- A small round ear for a toy hippo, fixed to the head for good.
- Datum: the point on the head where the ear stands, with its axis pointing straight out.
- The head is a 21.5 mm wooden ball. At this point it can be opened up to 5 mm deep, over 8 by 5 mm.
- The ear may stand out 9 mm from the head.
- Tests, one at a time: a 90 N pull along the axis; a twist of 0.34 N m about it; 50 N sideways on the flat of the ear, about 7 mm out.
- No sharp edges: children from three years will grip and chew it.
- Two go on each toy, so 60,000 a year.

The twist is the hardest test. A round 4 mm peg would see 27 MPa of shear, and beech bears 10 to 14. So the ear is a disc, 9 mm across and 4 mm thick, that runs straight into a flat tenon 7 mm wide. This sees about 13 MPa, still inside the range of beech's strength, so the first samples must be twisted.

The grain runs along the tenon. The sideways push bends it to about 20 MPa, easy along the grain at about 100, but enough to split it across.

The tenon goes 4.9 mm into the head. Its glued flanks, about 90 mm², carry the pull at 1 MPa. Corners of 2.5 mm radius ease the step from disc to tenon, and the long edges are rounded by 1 mm, for the child and to match a milled slot.

A flat shape suits milling from strip, on one side and then the other. Tumbling and paint follow; the tenon stays bare for glue.

The part in CadQuery (millimetres):

```python
"""Ear. The origin is the centre of its disc, 3.25 mm out from the datum on the head; z points out of the head."""

import math

import cadquery as cq

HEAD_D = 21.5
EAR_D = 9
EAR_T = 4
EAR_EDGE = 1
EAR_OUT = 14
EAR_TENON_W = 7
MORTISE_DEPTH = 5  # keys the glued tenon in the head
EAR_BLEND = 2.5  # the round corner that the cutter leaves between disc and tenon
GLUE_GAP = 0.1
EAR_RISE = EAR_OUT - HEAD_D / 2 + MORTISE_DEPTH - GLUE_GAP  # from the end of its tenon to its centre

# centre of the blend arc, and the point where it meets the disc
blend_y = EAR_TENON_W / 2 + EAR_BLEND
blend_z = -math.sqrt((EAR_D / 2 + EAR_BLEND) ** 2 - blend_y**2)
disc_share = EAR_D / (EAR_D + 2 * EAR_BLEND)
meet_y, meet_z = blend_y * disc_share, blend_z * disc_share

ear = (
    cq.Workplane("YZ", origin=(-EAR_T / 2, 0, 0))
    .moveTo(-EAR_TENON_W / 2, -EAR_RISE)
    .lineTo(EAR_TENON_W / 2, -EAR_RISE)
    .lineTo(EAR_TENON_W / 2, blend_z)
    .tangentArcPoint((meet_y, meet_z), relative=False)
    .threePointArc((0, EAR_D / 2), (-meet_y, meet_z))
    .tangentArcPoint((-EAR_TENON_W / 2, blend_z), relative=False)
    .close()
    .extrude(EAR_T)
    .faces("|X")
    .edges("not <Z")
    .fillet(EAR_EDGE)
)

result = ear
```
